Between a patient's left hip and the powered joint beside it lies a swinging lever and its stop. This cover closes that side. Sizes in mm from the hip axis at the lever's mid-plane: x rear, y up, z outward.

Requirements:
- Keep it flat: the patient's hip lies against it.
- It seats on a fixed bridge whose face is at z −25, with M4 threads at (0, −20) and (0, 22).
- It meets an outer cover that starts at z 0, outline radius 70 with a box x ±39 up to y 79.
- A fixed neck, x ±20 and z ±15, leaves upward from y 75. Fillets of 7.5 mm in front and behind widen its root to x ±27.5.
- The lever, 32 wide and 10 thick, hangs down. It swings 108° forward and 21° back, with 3° of overrun each way. A 12 mm finger must not get in beside it, and 25 mm must stay free beyond each end.
- It carries no joint load. Wiped with disinfectant. 60 a year.

The brief wants a shallow dish that hides the lever and adds little width at the patient's hip. The flat wall is 3 mm thick and lies directly on the bridge at z −25, so the cover ends at z −28. Two 4.5 mm holes take the M4 screws. In plain holes even low button heads would stand 2.2 mm out of the wall, against the patient's hip, so each hole has a 90° countersink on that side, 9 mm wide and 2.25 mm deep, for an M4 x 8 countersunk screw.

The rim follows the outer cover's outline and stops at z −0.5, which leaves a 0.5 mm seam. The outer edge is rounded by 2 mm because it touches clothing.

This cover holds half of the lever's slot, 5.8 mm from the mid-plane, so 0.8 mm remains beside the lever. The slot runs 25 mm past the lever's last position at both ends. A notch in the top, 5 mm wider than the neck on each side, lets the cover go on from the patient's side with the joint in place. The fillets at the neck's root set that width: 3.5 mm would leave the notch's corners only 0.3 mm, about what a print varies by, and 5 mm leaves 1 mm.

Printed PA12 suits 60 a year without tooling; side walls are 2.5 mm, and paint gives the wiped surface.

The part in CadQuery (millimetres):

```python
"""Left hip inner cover."""

import math
import cadquery as cq

ARM_T = 30
NECK = 20
HIP_RANGE = (-21, 108)
OVERRUN = 3
SOCKET = 32
BLOCK_TOP = 75
INNER_COVER_HOLES = [(0, -20), (0, 22)]
SCREW_SINK = 9  # for an M4 countersunk head
WALL = 2.5
COVER_IN = -28
BOX_HALF = 39
BOX_TOP = 90
SEAM = 0.5
SLOT_HALF = 5.8
HIP_R = 70
HUMP_TOP = 79
FINGER = 25
CLEAR = {3: 3.4, 4: 4.5, 5: 5.5, 6: 6.6, 8: 9}


def fan(start, end, half, reach=200):
    """What a bar of width 2 x half along +y sweeps between two angles, counted toward -x."""
    def spoke(angle, x, y):
        a = math.radians(angle)
        return (x * math.cos(a) - y * math.sin(a), x * math.sin(a) + y * math.cos(a))

    middle = (start + end) / 2
    apex = spoke(middle, 0, -half / math.sin(math.radians(end - start) / 2))
    return [apex, spoke(start, half, reach), spoke(middle, 0, 2 * reach), spoke(end, -half, reach)]


def outline_of(inset, z, corner_r=6):
    """A cover's side view: a circle round the axis, with a box on it."""
    radius, half, top, r = HIP_R - inset, BOX_HALF - inset, HUMP_TOP - inset, corner_r - inset
    foot = math.sqrt(radius**2 - half**2)
    return (
        cq.Workplane("XY", origin=(0, 0, z))
        .moveTo(half, foot)
        .lineTo(half, top - r)
        .tangentArcPoint((-r, r))
        .lineTo(-half + r, top)
        .tangentArcPoint((-r, -r))
        .lineTo(-half, foot)
        .threePointArc((0, -radius), (half, foot))
        .close()
    )


def lever_slot(forward, backward):
    start, end = 180 - forward - OVERRUN, 180 + backward + OVERRUN
    width = SOCKET / 2 + FINGER
    first = (
        cq.Workplane("XY")
        .rect(width, 2 * HIP_R, centered=False)
        .extrude(SLOT_HALF, both=True)
        .rotate((0, 0, 0), (0, 0, 1), start)
    )
    last = (
        cq.Workplane("XY")
        .moveTo(-width, 0)
        .rect(width, 2 * HIP_R, centered=False)
        .extrude(SLOT_HALF, both=True)
        .rotate((0, 0, 0), (0, 0, 1), end)
    )
    return (
        cq.Workplane("XY")
        .polyline(fan(start, end, SOCKET / 2))
        .close()
        .extrude(SLOT_HALF, both=True)
        .union(first)
        .union(last)
    )


# hollow body, its wall at the inner end
body = outline_of(0, COVER_IN).extrude(-SEAM - COVER_IN).faces("<Z").edges().fillet(2)
body = body.cut(outline_of(WALL, COVER_IN + 3).extrude(-SEAM - COVER_IN - 3))

body = body.cut(lever_slot(HIP_RANGE[1], -HIP_RANGE[0]))

# passes the fillets at the neck's root with 1 mm to spare
neck = (
    cq.Workplane("XY", origin=(-NECK - 5, BLOCK_TOP, -ARM_T / 2 - 0.5))
    .box(2 * (NECK + 5), BOX_TOP - BLOCK_TOP, ARM_T / 2 + 1.5, centered=False)
)
body = body.cut(neck)

# keeps the screws' heads out of the patient's hip
result = (
    body.faces("<Z")
    .workplane(origin=(0, 0, COVER_IN))
    .pushPoints([(x, -y) for x, y in INNER_COVER_HOLES])  # seen from below, y is flipped
    .cskHole(CLEAR[4], SCREW_SINK, 90, depth=3)
)
```
